- Fixed core of a small outer-rotor motor that runs flooded in fresh or salt water. It carries the winding and both shaft bearings.
- Datum: the seating face on the thruster's duct, and the shaft's axis.
- Duct: a centring rim 19.12 mm across; three M2 screws on a 7.2 mm radius, 120° apart, reaching 2.6 mm past the seat.
- Winding: a stack with a 9 mm bore, 6 mm long, its lower face 8.6 mm above the seat. Its lead outlet hangs below, down to 3.05 mm above the seat and as close as 5.3 mm to the axis.
- Bearings: two flanged plastic bushes for a 3 mm shaft, nominally 4.5 mm outside and sold slightly over, each 4.25 mm long under a 7.5 mm flange. One enters from each end.
- Loads: 30 mN·m peak torque, 2.1 N thrust either way, heat from the winding.
- 100,000 a year.

Both bushes must line up, or a 3 mm shaft binds. So the base is one turned piece with a single 4.5 mm bore reamed right through, and the slightly oversize bushes press in from either end.

Aluminium draws the winding's heat down to a foot that stands in water. It is anodised against salt, though the stainless screws still make rinsing worthwhile.

The foot is 19 mm across and 3 mm thick, just enough for the screws' 2.6 mm of thread. It can't be thicker: the lead outlet ends 0.05 mm above it. A neck 10.2 mm across rises from it and passes the lead outlet with 0.2 mm to spare. It ends in a shoulder 8.6 mm above the seat, which sets the winding's height. Above the shoulder the tube is 8.96 mm across, leaving 0.04 mm for adhesive. It stops level with the top of the stack, so the total length is 14.6 mm.

CAD program (FreeCAD, mm):

```python
"""Motor base. One reamed bore for both bushes, and a seat for the stator.

z runs along the shaft from the duct's inlet, so the seating face on the duct is at z = 2.4.
"""

import math
import FreeCAD as App
import Part
from FreeCAD import Vector

SPIDER_T, BASE_R, BASE_T, MOTOR_PCR, MOTOR_HOLES = 2.4, 9.5, 3, 7.2, (60, 180, 300)
TUBE_R = 4.5
TUBE_TOP = 17
STACK_Z = 11
BUSH_D = 4.5
BASE_TOP = SPIDER_T + BASE_T


def turned(profile):
    """A profile of (r, z) corners, revolved about z."""
    points = [Vector(r, 0, z) for r, z in profile]
    face = Part.Face(Part.makePolygon(points + points[:1]))
    return face.revolve(Vector(0, 0, 0), Vector(0, 0, 1), 360)


def polar(r, angle, z=0):
    return Vector(r * math.cos(math.radians(angle)), r * math.sin(math.radians(angle)), z)


def motor_holes(r, z0, z1):
    return [Part.makeCylinder(r, z1 - z0, polar(MOTOR_PCR, angle, z0)) for angle in MOTOR_HOLES]


def lathe_part(outside, bore):
    return turned(outside + bore[::-1])


SEAT_R = BUSH_D / 2
MOTOR_BASE = ([(BASE_R - 0.3, SPIDER_T), (BASE_R, SPIDER_T + 0.3), (BASE_R, BASE_TOP), (5.1, BASE_TOP), (5.1, STACK_Z), (TUBE_R - 0.02, STACK_Z), (TUBE_R - 0.02, TUBE_TOP - 0.3), (TUBE_R - 0.3, TUBE_TOP)],
              [(SEAT_R + 0.3, SPIDER_T), (SEAT_R, SPIDER_T + 0.3), (SEAT_R, TUBE_TOP - 0.3), (SEAT_R + 0.3, TUBE_TOP)])

base = lathe_part(*MOTOR_BASE)
base = base.cut(motor_holes(1, 0, BASE_TOP + 1))  # M2

result = base
Part.show(result)
```
